One lamination of a servo motor's stator.
- The pack is 144 mm long and holds a three-phase, six-pole winding in 36 slots. At 3000 rpm the field changes at 150 Hz.
- Each slot takes 32 enamelled wires of 0.8 mm, with liner and wedge. The wires are laid in from the bore.
- Rotor: 58.8 mm across, turning inside.
- Housing: aluminium, bored 104.0, warmed to take the pack, which goes in wet with heat-conducting epoxy. A groove 5 wide runs along the bore at 225° and reaches a radius of 54.4; it can set the pack's angle.
- Peak torque on the pack is 38 Nm, at up to about 115 °C.
- Needed: enough for 6,000 packs a year.

At 150 Hz, 0.5 mm electrical steel insulated on both faces keeps eddy losses modest. That makes 288 sheets a motor, and 1.73 million a year belong in a progressive die.

The bore is 60, for a gap of 0.6 to the rotor. Teeth are parallel, 2.6 wide: each gathers the flux of 5.2 mm of bore, so it runs at twice the gap's density along its whole length. The yoke behind the slots is 8 mm, because half a pole's flux returns through it.

Slots widen from 3.0 to 5.1 mm over 12 mm of depth, about 48 mm². The wires' 16 mm² of copper fill a third, which leaves room for enamel, liner and wedge. The 2.2 mm mouth passes the wires one by one.

The outside is 104.09, for a shrink fit. On this diameter aluminium grows 0.0012 mm a degree more than steel, so the 0.09 is used up 76 degrees above room temperature, at about 96 °C. At 115 °C the bore would be 0.02 wider than the pack; there the epoxy carries heat and torque, and 38 Nm puts under 0.02 MPa of shear on it. Its greater load is the pull of the housing, which it keeps from growing away: about 15 MPa in the housing's wall, and under 4 MPa on the bond. The epoxy must bear that at 115 °C. The pack must not go in dry. A nib 4.7 wide drops into the housing's groove and lines up every slot.

The part in FreeCAD (millimetres):

```python
"""Stator sheet."""

import math
import FreeCAD as App
import Part
from FreeCAD import Vector

STATOR_D = 104
STATOR_BORE = 60
SHEET_T = 0.5  # fully annealed electrical steel, insulated on both faces
SHRINK = 0.09
NIB_W, NIB_H, NIB_R, NIB_ANGLE = 4.7, 1.8, 1, 225  # keys the sheets in a corner groove of the housing
SLOTS = 36
TOOTH_W = 2.6
SLOT_MOUTH = 2.2
SLOT_FILLET = 1.5
TIP_R, COPPER_R, SLOT_R = 31.2, 32, 44
SLOT_PITCH = 360 / SLOTS
ORIGIN, Z = Vector(0, 0, 0), Vector(0, 0, 1)


def slot_half(r, inset=0):
    """Half the width of a slot between parallel-sided teeth."""
    half = math.radians(SLOT_PITCH / 2)
    return r * math.tan(half) - (TOOTH_W / 2 + inset) / math.cos(half)


def mirrored(half):
    return [(x, -y) for x, y in half] + half[::-1]


def slot_points():
    return mirrored([(STATOR_BORE / 2 - 1, SLOT_MOUTH / 2), (TIP_R, SLOT_MOUTH / 2), (COPPER_R, slot_half(COPPER_R)), (SLOT_R, slot_half(SLOT_R))])


def upright_edges(shape):
    return [e for e in shape.Edges if abs(e.Vertexes[0].Z - e.Vertexes[-1].Z) > SHEET_T / 2]


SLOT_ANGLES = [SLOT_PITCH * (k + 0.5) for k in range(SLOTS)]

points = [Vector(x, y, 0) for x, y in slot_points()]
slot = Part.Face(Part.makePolygon(points + points[:1])).extrude(Vector(0, 0, SHEET_T))
slot = slot.makeFillet(SLOT_FILLET, [e for e in upright_edges(slot) if e.CenterOfMass.x > SLOT_R - 0.01])

nib = Part.makeBox(2 * NIB_H, NIB_W, SHEET_T, Vector(STATOR_D / 2 - NIB_H, -NIB_W / 2, 0))
nib = nib.makeFillet(NIB_R, upright_edges(nib))
nib.rotate(ORIGIN, Z, NIB_ANGLE)

# the seam of the bore lies in a slot mouth, so that no tooth tip is split
bore = Part.makeCylinder(STATOR_BORE / 2, SHEET_T)
bore.rotate(ORIGIN, Z, SLOT_ANGLES[0])

sheet = Part.makeCylinder((STATOR_D + SHRINK) / 2, SHEET_T).fuse(nib).removeSplitter()
sheet = sheet.cut(bore)
sheet = sheet.cut([slot.rotated(ORIGIN, Z, angle) for angle in SLOT_ANGLES])

result = sheet.removeSplitter()
Part.show(result)
```
